A glovebox's gas purifier rolls out for service on a trolley. This part is its platform.

Datum: the middle of the top face, 82 mm above the floor; x right, y back, in mm.

- **Castors:** at (±245, ±355), with M10 stems in separate tapped pads welded underneath. Brake pedals pass under its edges, up to 35 above the floor where they point straight out. When a free castor swivels, its pedal's tip passes under them at 38.5.
- **Column, 26 kg:** three M6 screws on a 238 circle round (-157, 17), at 0, 135 and 225°.
- **Blower, 19 kg:** three M8 studs, 140 from (-118, 287), at 45, 180 and 290°.
- **Pump, 25 kg:** at x 44 and 276, M8 studs at y 42 and 347, M6 screws at y -18 and 378.
- **Cabinet, 35 kg:** two feet, welded on, x ±266 to ±300, y -400 to -200.
- Column and blower are unscrewed from above.
- The glovebox's legs begin at x -322.

Masses are estimates. Dry room; 300 a year.

About 105 kg stands between castors 710 mm apart, and everything must bolt to one level face. I fold the deck from 3 mm S235 as a shallow tray, open side down. It is laser cut, and painted once the parts that belong on it are welded.

**Skirt.** With 1030 N at mid-span a flat 3 mm sheet would sag about 27 mm. Two edges folded down to 40 mm, taken alone, hold that to 1.1 mm. The sheet between them dips further, about 2.5 mm in its middle under column, blower and pump, reckoned as a plate held on its four edges. So the face is level to 3 or 4 mm.

The skirt ends 42 mm above the floor. That clears the brake pedals where they point straight out, and by 3.5 mm the tip of a free castor's pedal, which swings round at 38.5 mm. Edges 44 mm deep would sag only 0.9 mm, but the tip would strike them by 0.5 mm.

**Outline.** At 600 x 820 mm it just carries the cabinet's feet and the rearmost pump screws. It stays 22 mm off the glovebox's legs.

**Holes.** The column's three are 9 mm, for rivet nuts, so its screws come out from above with nobody holding a nut below. The M8 studs also get 9 mm, the pump's M6 screws 6.6 and the castor stems 12, since their threads are in the pads.

CAD program (FreeCAD, mm):

```python
"""Trolley deck, drawn upside down: from the middle of the top face, z runs down and y to the front."""

import FreeCAD as App
import Part
from FreeCAD import Vector
from math import cos, radians, sin

CASTOR_HOLE = 12
RIVET_NUT_D = 9
CAB_X = 622
CAB_Y = -12
CAB = 600
CAB_MID = CAB_X + CAB / 2
CAB_RIGHT = CAB_X + CAB
DECK_Z, DECK_D, DECK_T = 82, 820, 3
ROLLER_INSET = 55
COLUMN = Vector(765, 415, DECK_Z)
BLOWER = Vector(804, 685, DECK_Z)
PUMP = Vector(1082, 440, 245)
PUMP_RAIL_XS = (PUMP.x - 116, PUMP.x + 116)
PUMP_RAIL_Y = 578
PUMP_RAIL_L = 420
PUMP_MOUNT_YS = (440, 745)
PUMP_BOLTS = [(x, y) for x in PUMP_RAIL_XS for y in PUMP_MOUNT_YS]
PUMP_RAIL_SCREWS = [(x, PUMP_RAIL_Y + side * (PUMP_RAIL_L / 2 - 12)) for x in PUMP_RAIL_XS for side in (-1, 1)]
CLEAR = {4: 4.5, 5: 5.5, 6: 6.6, 8: 9}  # ISO 273 medium


def polar(r, angle):
    return r * cos(radians(angle)), r * sin(radians(angle))


def channel(w, length, h, t):
    """A folded U channel along y, its floor on z = 0; the inside radius is t."""
    x, r = w / 2, 2 * t
    c = x - r
    k = cos(radians(45))

    def p(px, pz):
        return Vector(px, -length / 2, pz)

    edges = [
        Part.LineSegment(p(-x, h), p(-x, r)),
        Part.Arc(p(-x, r), p(-c - r * k, r - r * k), p(-c, 0)),
        Part.LineSegment(p(-c, 0), p(c, 0)),
        Part.Arc(p(c, 0), p(c + r * k, r - r * k), p(x, r)),
        Part.LineSegment(p(x, r), p(x, h)),
        Part.LineSegment(p(x, h), p(x - t, h)),
        Part.LineSegment(p(x - t, h), p(x - t, r)),
        Part.Arc(p(x - t, r), p(c + t * k, r - t * k), p(c, t)),
        Part.LineSegment(p(c, t), p(-c, t)),
        Part.Arc(p(-c, t), p(-c - t * k, r - t * k), p(t - x, r)),
        Part.LineSegment(p(t - x, r), p(t - x, h)),
        Part.LineSegment(p(t - x, h), p(-x, h)),
    ]
    wire = Part.Wire([e.toShape() for e in edges])
    return Part.Face(wire).extrude(Vector(0, length, 0))


def pan(w, d, h, t):
    """A sheet on z = 0 with four edges folded up, relieved and closed at the corners."""
    gap = 0.2
    z = 2 * t + gap
    across = channel(w, d - 2 * z, h, t)
    along = channel(d, w - 2 * z, h, t).rotated(Vector(0, 0, 0), Vector(0, 0, 1), 90)
    side = d - 2 * t - 2 * gap
    walls = [Part.makeBox(t, side, h - z, Vector(x, -side / 2, z)) for x in (-w / 2, w / 2 - t)]
    walls += [Part.makeBox(w, t, h - z, Vector(-w / 2, y, z)) for y in (-d / 2, d / 2 - t)]
    return across.multiFuse([along] + walls).removeSplitter()


DECK = Vector(CAB_MID, CAB_Y + DECK_D / 2, DECK_Z)
ROLLER_SPOTS = [(x, y) for x in (CAB_X + ROLLER_INSET, CAB_RIGHT - ROLLER_INSET) for y in (CAB_Y + ROLLER_INSET, CAB_Y + DECK_D - ROLLER_INSET)]
COLUMN_PCD = 238
BLOWER_EAR_R = 140
BLOWER_EARS = (45, 180, 290)
COLUMN_FEET = [polar(COLUMN_PCD / 2, angle) for angle in (0, 135, 225)]
BLOWER_FEET = [polar(BLOWER_EAR_R, angle) for angle in BLOWER_EARS]

holes = []
for d, centre, spots in ((RIVET_NUT_D, COLUMN, COLUMN_FEET), (CLEAR[8], BLOWER, BLOWER_FEET)):
    for x, y in spots:
        holes.append(Part.makeCylinder(d / 2, DECK_T + 2, Vector(centre.x + x - DECK.x, DECK.y - centre.y - y, -1)))
for d, spots in ((CLEAR[6], PUMP_RAIL_SCREWS), (CLEAR[8], PUMP_BOLTS), (CASTOR_HOLE, ROLLER_SPOTS)):
    for x, y in spots:
        holes.append(Part.makeCylinder(d / 2, DECK_T + 2, Vector(x - DECK.x, DECK.y - y, -1)))

result = pan(CAB, DECK_D, 40, DECK_T).cut(holes)  # the tip of a free castor's pedal swings round 3.5 below the skirt
Part.show(result)
```
